When a robot's arm leans, spare cable conduit at its shoulder has to slide out and back without dropping onto the base below. This part turns with the turntable and supports it. From the turning axis, x forward and y to the side: the conduit, 42 mm thick, is clamped at (−425, 70), heading 105° from +x. It curves round through (−344, 347) and (−79, 457), leaves for the arm near (10, 456), and can slide out to y = 650. About 5 kg of it lie here. A shelf above offers M8 threads at (−238, 122), (−238, 190), (−195, 241), (−130, 241) and (108, 241). The turntable's drum has a radius of 240 mm. A clip-on PVC trim, 520 mm long and made for a 6 mm plate, covers the edge over which the conduit leaves. Dusty; 40 a year.

The conduit needs a smooth surface that follows its sweep, so this is a flat plate with a free outline, laser-cut from S235.

It hangs under the shelf on five M8 screws and reaches out past y = 650, with large radii at the back where the loop swings. An arc of radius 250 mm keeps it 10 mm clear of the drum. The front edge runs slantwise between the shelf and the outer corner, and the conduit crosses it on its way to the arm.

At 6 mm the plate is stiff enough to stand out from the shelf with 5 kg on it, and the clamp's two M6 screws find six turns of thread. Four long slots, 80 and 90 mm wide, take out nearly 5 kg. They are rounded at the ends, and the conduit is too long and stiff to dip into them. The edges of the outline and the slots are broken by 0.5 mm, or they would saw into the rubber. That alone is too little for the front edge, where the conduit bends down and rubs each time the arm leans: the trim goes on there, and the edge runs straight for 545 mm to take its 520.

The model, in CadQuery:

```python
"""Hose guide."""

from math import atan2, cos, degrees, dist, radians, sin
import cadquery as cq

CLEAR = {3: 3.4, 4: 4.5, 5: 5.5, 6: 6.6, 8: 9, 10: 11, 12: 13.5, 16: 17.5, 20: 22}
EDGE_BREAK = 0.5  # ground off the cut edges that a hand meets
THICK_SHEET = 6


def polar(r, angle, x=0, y=0):
    return x + r * cos(radians(angle)), y + r * sin(radians(angle))


def clamp_taps(hose, at, angle):
    """The two screws of a conduit clamp whose conduit runs at `angle`."""
    return [polar(hose / 2 + 12, angle + side, *at) for side in (90, 270)]


BIG_HOSE = 42
DRUM_R = 240
GUIDE_OUTLINE = ((-468, 40, 14), (-236, 96, 8), (115, 215, 8), (172, 262, 8), (-195, 690, 20), (-420, 665, 120), (-545, 400, 200))
GUIDE_WINDOWS = ((-340, 190, -430, 300, 80), (-300, 335, -425, 490, 90), (-165, 340, -345, 570, 90), (-25, 335, -225, 575, 80))
GUIDE_CLAMP, GUIDE_ANGLE = (-425, 70), 105
GUIDE_TAPS = [(-238, 122), (-238, 190), (-195, 241), (-130, 241), (108, 241)]


def rounded(corners):
    """An anticlockwise polygon whose corners (x, y, r) are rounded."""
    outline = cq.Workplane("XY")
    for k, (x, y, r) in enumerate(corners):
        corner = cq.Vector(x, y)
        a, b = ((cq.Vector(*corners[j % len(corners)][:2]) - corner).normalized() for j in (k - 1, k + 1))
        to_centre = (a + b) * (r / abs(a.cross(b).z))
        length = to_centre.dot(a)
        start, end = corner + a * length, corner + b * length
        middle = corner + to_centre - to_centre.normalized() * r
        outline = outline.lineTo(start.x, start.y) if k else outline.moveTo(start.x, start.y)
        outline = outline.threePointArc((middle.x, middle.y), (end.x, end.y))
    return outline.close()


guide = rounded(GUIDE_OUTLINE).extrude(THICK_SHEET)
guide = guide.cut(cq.Workplane("XY").circle(DRUM_R + 10).extrude(THICK_SHEET))
for x0, y0, x1, y1, width in GUIDE_WINDOWS:
    window = (
        cq.Workplane("XY", origin=((x0 + x1) / 2, (y0 + y1) / 2, 0))
        .slot2D(dist((x0, y0), (x1, y1)) + width, width, degrees(atan2(y1 - y0, x1 - x0)))
        .extrude(THICK_SHEET)
    )
    guide = guide.cut(window)

result = (
    guide.faces("|Z").edges().chamfer(EDGE_BREAK)
    .faces(">Z").workplane(origin=(0, 0, 0))
    .pushPoints(GUIDE_TAPS).hole(CLEAR[8])
    .faces(">Z").workplane(origin=(0, 0, 0))
    .pushPoints(clamp_taps(BIG_HOSE, GUIDE_CLAMP, GUIDE_ANGLE)).hole(6)
)
```
